This is the turning body of a wheel with its motor inside, for a small outdoor vehicle. Measure from the joint with the motor's cover. The cover enters with a spigot 115.9 mm across and 3 mm deep, and is held by six M4 screws on a 123 mm circle. A magnet ring, 115.9 mm across, is bonded in from 7.5 to 37.5 mm, and only 0.6 mm of air separates it from the fixed stator. A 6002 bearing (32 by 9 mm) lies from 41 to 50 mm. A solid rubber tyre is stretched over a seat 131 mm across and 40 mm wide. The wheel carries 420 N, twice that on bumps, and up to 15 N m of torque. Nothing may reach beyond 60 mm. We need 200 a year.

The air gap of 0.6 mm decides how this is made. Magnet seat, spigot seat and bearing seat must share one axis, so I turn all three in one chucking, from 6061-T6 aluminium.

A 116 mm bore takes both magnet ring and spigot. It steps down to 110 mm at 37.5 mm, and that shoulder sets the ring's depth. The bearing sits in a light press fit against a lip in the closed outer face, so water has no way in from outside.

The rim wall is 7.5 mm thick. That suits the load easily, but the M4 threads need it: they leave 1.5 mm inside and 2 mm outside. A flange 135 mm across stops the tyre on the outer side.

The outside cones in to a face at 54 mm. Five shallow pockets round a star, 1.5 mm deep, are milled there, with 1.7 mm of metal left at the thinnest. The metal stays bare, as 6061 resists weather well.

The part in CadQuery (millimetres):

```python
"""Hub. The wheel turns about z; the joint with the motor's cover lies at z = 240, and the closed outer face at z = 294."""

import math
import cadquery as cq

RIM_R, RIM_FLANGE_R, RIM_FROM, RIM_TO = 65.5, 67.5, 240, 280
HUB_CONE_R, HUB_CONE_Z, HUB_FACE_R, HUB_FACE_Z = 61, 282.5, 47, 294
HUB_POCKETS, HUB_POCKET_DEPTH, HUB_WELL_R, HUB_STAR = 5, 1.5, 12, (5, 13, 2.4)  # star: radius of its middle, reach and width of its arms
HUB_BORE_R, HUB_FLOOR_Z, HUB_RELIEF_R = 58, 281, 55
COVER_BOLT_R = 61.5
COVER_BOLTS = 6
OUTER_BEARING = (15, 32, 9)
STATOR_TO = 275.5
MAGNET_OVERHANG = 2
BEARING_GRIP = 0.02
PITCH = {3: 0.5, 4: 0.7, 5: 0.8, 6: 1, 8: 1.25, 10: 1.5}
TAP_DRILL = {3: 2.5, 4: 3.3, 5: 4.2, 6: 5, 8: 6.8, 10: 8.5}


def drill_depth(size, depth):
    """Full-diameter depth of the core hole under a blind thread."""
    return depth + 2.5 * PITCH[size]


def lathe(points):
    """A round piece about z, from (radius, z) points."""
    return cq.Workplane("XZ").polyline(points).close().revolve(360, (0, 0), (0, 1))


def tapped(size, depth):
    """A blind thread from the origin toward +z, with its core hole and the drill's point."""
    r, core = TAP_DRILL[size] / 2, drill_depth(size, depth)
    return lathe([(0, -1), (size / 2, -1), (size / 2, depth), (r, depth), (r, core), (0, core + 0.6 * r)])


def hub_outside():
    return [(HUB_FACE_R, HUB_FACE_Z), (HUB_CONE_R, HUB_CONE_Z), (RIM_FLANGE_R - 0.5, HUB_CONE_Z), (RIM_FLANGE_R, HUB_CONE_Z - 0.5), (RIM_FLANGE_R, RIM_TO)]


def hub_inside():
    """From the mouth to the floor: seat of the magnet ring, then of the outer bearing."""
    seat, end, ring_end = (OUTER_BEARING[1] - BEARING_GRIP) / 2, HUB_FLOOR_Z + OUTER_BEARING[2], STATOR_TO + MAGNET_OVERHANG
    return [(HUB_BORE_R + 0.5, RIM_FROM), (HUB_BORE_R, RIM_FROM + 0.5), (HUB_BORE_R, ring_end), (HUB_RELIEF_R, ring_end), (HUB_RELIEF_R, HUB_FLOOR_Z),
            (seat + 0.5, HUB_FLOOR_Z), (seat, HUB_FLOOR_Z + 0.5), (seat, end), (OUTER_BEARING[1] / 2 - 3, end), (OUTER_BEARING[1] / 2 - 3, end + 0.8)]


def round_with_arms(radius, arm):
    """A disc with an arm for each pocket, the corners between them rounded."""
    body = cq.Workplane("XY").circle(radius).extrude(HUB_POCKET_DEPTH)
    for k in range(HUB_POCKETS):
        body = body.union(arm.rotate((0, 0, 0), (0, 0, 1), 360 * k / HUB_POCKETS))
    return (
        body.edges("|Z")
        .filter(lambda e: abs(math.hypot(e.Center().x, e.Center().y) - radius) < 0.01)
        .fillet(1.6)
    )


def hub_pocket():
    """Five lobes that meet round a raised star."""
    middle, reach, arm = HUB_STAR
    star = round_with_arms(
        middle,
        cq.Workplane("XY").center(reach / 2, 0).slot2D(reach, arm).extrude(HUB_POCKET_DEPTH),
    )
    lobe = (
        cq.Workplane("XY")
        .polyline([(HUB_WELL_R / 2, -4.2), (HUB_FACE_R - 4, -15), (HUB_FACE_R - 4, 15), (HUB_WELL_R / 2, 4.2)])
        .close()
        .extrude(HUB_POCKET_DEPTH)
        .edges("|Z").edges(">X")
        .fillet(4)
    )
    return round_with_arms(HUB_WELL_R, lobe).cut(star)


def cover_bolts():
    hole = tapped(4, 10).val()
    return (
        cq.Workplane("XY", origin=(0, 0, RIM_FROM))
        .polarArray(COVER_BOLT_R, 0, 360, COVER_BOLTS)
        .eachpoint(lambda loc: hole.moved(loc), useLocalCoordinates=True)
    )


inside = hub_inside()
hub = lathe([(0, HUB_FACE_Z), *hub_outside(), (RIM_R, RIM_TO), (RIM_R, RIM_FROM + 0.5), (RIM_R - 0.5, RIM_FROM), *inside, (0, inside[-1][1])])
hub = hub.cut(hub_pocket().translate((0, 0, HUB_FACE_Z - HUB_POCKET_DEPTH)))
hub = hub.cut(cover_bolts())

result = hub
```
